A radio receiver, 21 × 18 mm over its board and only 3 g, has a flat underside of 19 × 16 mm and no screw holes. It must stay on a quadcopter's deck through vibration and crashes, yet come off for replacement.

- Its centre is at x = 6, y = −49 mm from the aircraft's centre (x left, y rearward), with the 21 mm side across.
- The deck is flat there and reaches at least x = 17.3 mm.
- A spacer 6 mm across stands behind it at (12, −36).
- Four thin wires leave at the front and two aerial cables at the rear, both just above the receiver's underside.
- 1,000 a year.

For 3 g, adhesive is enough. Double-sided foam tape holds the receiver and softens vibration in one piece, and a blade slid through the foam frees it again.

The tape is 2 mm thick, which lifts the wires and aerial cables off the deck. It is 22 × 18 mm: the whole underside sticks, with 1.5 mm to spare at the sides and 1 mm at the ends for placing by hand. It ends at x = 17 mm, inside the deck's edge, and 1 mm ahead of the spacer.

It is die-cut, with 4 mm corner radii.

CAD program (CadQuery, mm):

```python
"""Receiver pad. The origin lies under its middle, on the deck at x = 6, y = -49 from the aircraft's centre; the axes point the same way."""

import cadquery as cq

RECEIVER_SIZE = (21, 18, 4.6)
TAPE_T = 2

result = (
    cq.Workplane("XY")
    .rect(RECEIVER_SIZE[0] + 1, RECEIVER_SIZE[1])
    .extrude(TAPE_T)
    .edges("|Z")
    .fillet(4)
)
```
